This cylinder is the middle of a vacuum pump's steel casing, with high vacuum inside and air outside. Measured up from its lower edge, it stands in a foot ring's socket, 196.1 mm across and 2 mm deep. At the top it takes a shoulder ring, 192.9 mm outside, 183 mm inside and 4 mm deep in the joint, whose upper edge is at 98 mm. Both joints are permanent and leak-tight. Inside stands a stack of spacer rings, 189.4 mm across, with a rubber ring of 184 mm bore and 2.5 mm cord on top. The barrel must press that ring down to 2 mm, which needs a face at 91 mm. Rotor blades, 180 mm across, end at 90.5 mm, and the upper joint must lie above them. There are 400 to make each year.

Air pressure hardly loads a cylinder this size: with a 3 mm wall the hoop stress is 0.1 × 98 / 3 = 3.3 MPa. The wall follows from the 196 mm socket outside and a 190 mm bore that lets the spacers pass with 0.3 mm a side.

An inward ledge does two jobs. Its lower face, at 91 mm, presses the rubber ring. Its upper face, at 94 mm, seats the shoulder in a 193 mm recess, so the weld seam, made from inside at the 183 mm bore, lies 3.5 mm above the blades.

I turn it from 304, which welds well and outgasses little. The bore and the pressing face get 0.7 mm of stock and are finished after welding, when the casing has stopped moving.

The part in build123d (millimetres):

```python
"""Casing barrel. Its ledge presses the stator stack, and takes the shoulder's seam above the blades."""

from build123d import *

STACK_BORE = 190
CASING_D = 196
BARREL_H = 98
LAP_D = 193
LAP_H = 4
LEDGE_BORE = 183
LEDGE_DROP = 7


def section(*corners):
    """Half section through corners (diameter, z); a third number is a chamfer or, if negative, a radius."""
    with BuildSketch(Plane.XZ) as sketch:
        Polygon(*[(d / 2, z) for d, z, *_ in corners], align=None)
        for d, z, size in (corner for corner in corners if len(corner) == 3):
            (chamfer if size > 0 else fillet)(sketch.vertices().sort_by_distance((d / 2, z, 0))[0], abs(size))
    return sketch.sketch


stock = 0

bore, ledge, lap = STACK_BORE - 2 * stock, BARREL_H - LEDGE_DROP - stock, BARREL_H - LAP_H
with BuildPart() as barrel:
    revolve(section((bore, 0), (CASING_D, 0, 0.5), (CASING_D, BARREL_H, 0.5), (LAP_D, BARREL_H), (LAP_D, lap),
                    (LEDGE_BORE, lap), (LEDGE_BORE, ledge), (bore, ledge)))

result = barrel.part
```
